A motor's rotor, about 0.9 kg with its shaft, runs at up to 4,500 rpm and is balanced in two planes by taking material away. Neither magnets nor core may be drilled, so each end of the core gets one of these parts: 4,000 a year.

It sits on the shaft's 18.03 mm seat, against the end of the core. The magnets on the core are 31.4 mm across. A glass bandage, wound over them at that diameter, should run 2.5 mm on to this part and bind it. At the front, a 29 mm shoulder on the shaft lies 7 mm from the core; at the rear there are 8.6 mm of seat to use. The part touches the ends of the magnets, so it must not short their field, and it gets as warm as the rotor.

It must be heavy, easy to drill and non-magnetic. Brass is all three, and a plain ring is quickly turned and parted from bar.

The outside is 31.4 mm, level with the magnets, so the bandage runs across without a step. The ring is 7 mm thick, which fills the space between front shoulder and core. The bandage covers 2.5 mm and 4.5 mm of rim stays bare, enough for a row of 3 mm holes. One hole 5 mm deep removes 0.3 g at a radius of about 13 mm, or 4 g mm.

The 18 mm bore is a press fit on the seat, with 0.5 mm chamfers to start it. Brass grows more than steel, so the press eases when warm, and the bandage then helps to hold the ring. The outer edges are broken by 0.3 mm.

The part in OpenSCAD (millimetres):

```openscad
// Balance plate.

$fn = 96;

edge = 0.3;     // broken edges
lead_in = 0.5;  // chamfers on seats
core_bore = 18;
magnet_d = 31.4;
plate_d = magnet_d;
plate_t = 7;

// A plain ring with chamfered edges.
module bush(bore, outside, length, inner = edge, outer = edge) {
    rotate_extrude()
        polygon([
            [bore / 2 + inner, 0],
            [outside / 2 - outer, 0],
            [outside / 2, outer],
            [outside / 2, length - outer],
            [outside / 2 - outer, length],
            [bore / 2 + inner, length],
            [bore / 2, length - inner],
            [bore / 2, inner]
        ]);
}

bush(core_bore, plate_d, plate_t, lead_in);
```
